In the swing drive of a robot, this gear takes the motor's torque to the hollow input of a reducer. Datum is the input's end face. A spigot 149.96 mm across stands 8 mm above it, and eight M8 threads, 16 deep, lie on a 176 mm circle. The motor's pinion has 24 teeth of module 2.5 and runs at a centre distance of 175 mm; its teeth reach from 2 mm below the datum to 30 above. A fixed ceiling lies 35 mm above the datum, out to a radius of 98. The pinion turns at up to 3,000 rpm and brings 85 N m at peak, in both directions, in an oil bath. The yearly need is 400.

A centre distance of 175 mm and module 2.5 make 140 teeth for the pair, so this gear has 116 and turns 4.83 times slower than the pinion.

The peak force on a tooth is 85 / 0.030 = 2.8 kN. On a 28 mm face that presses the flanks to roughly 590 MPa. Through-hardened steel would have little left over a long life, so I use 16MnCr5, case-hardened. The blank is a rolled ring, turned, drilled and hobbed. Flanks and the 150 mm bore are ground after hardening, so that the teeth run true to the spigot.

The face is 28 mm, and the pinion overlaps it by 2 mm at each end. An M8 head on top would reach 36 mm and strike the ceiling, so the eight heads lie in counterbores 9 mm deep. Clamped at about 25 kN each, with friction of 0.12, the screws hold some 2,100 N m against 411.

The part in CadQuery (millimetres):

```python
"""Centre gear. Its z counts upward from the underside of the robot's base; the datum, the input's end face, is at z = 292."""

import math
import cadquery as cq

CLEAR = {8: 9}
HEAD = {8: 13}  # ISO 4762


def polar(r, angle):
    return r * math.cos(math.radians(angle)), r * math.sin(math.radians(angle))


def hob(module, teeth, z0, z1):
    """A gear blank with involute teeth, 20 degrees, with a tooth on +x."""
    pitch = module * teeth / 2
    tip = module * (teeth / 2 + 1)
    root = module * (teeth / 2 - 1.25)
    backlash = 0.04 * module
    base = pitch * math.cos(math.radians(20))
    step = 360 / teeth

    def involute(r):
        return math.sqrt((r / base) ** 2 - 1) - math.acos(base / r)

    def half(r):
        return math.degrees((math.pi * module / 2 - backlash) / (2 * pitch) + involute(pitch) - involute(r))

    radii = [root, (root + tip) / 2, tip]
    profile = cq.Workplane("XY", origin=(0, 0, z0)).moveTo(*polar(root, -half(root)))
    for k in range(teeth):
        near, far = ([polar(r, k * step + side * half(r)) for r in radii] for side in (-1, 1))
        profile = (
            profile.threePointArc(near[1], near[2])
            .threePointArc(polar(tip, k * step), far[2])
            .threePointArc(far[1], far[0])
            .lineTo(*polar(root, (k + 1) * step - half(root)))
        )
    return profile.close().extrude(z1 - z0)


CENTRE_GEAR_BORE = 150
CENTRE_GEAR_SCREWS = (176, 8, 8)  # circle, count, size
WEB = (100, 130)  # the floor that carries the reducer
REDUCER_INPUT_END = 162
CENTRE_GEAR = (2.5, 116, WEB[1] + REDUCER_INPUT_END, 320)  # module, teeth, z0, z1

circle, count, size = CENTRE_GEAR_SCREWS

result = (
    hob(*CENTRE_GEAR)
    .faces(">Z")
    .workplane(origin=(0, 0, CENTRE_GEAR[3]))
    .hole(CENTRE_GEAR_BORE)
    .faces(">Z")
    .workplane(origin=(0, 0, CENTRE_GEAR[3]))
    .polarArray(circle / 2, 180 / count, 360, count)
    .cboreHole(CLEAR[size], HEAD[size] + 2, 9)
)
```
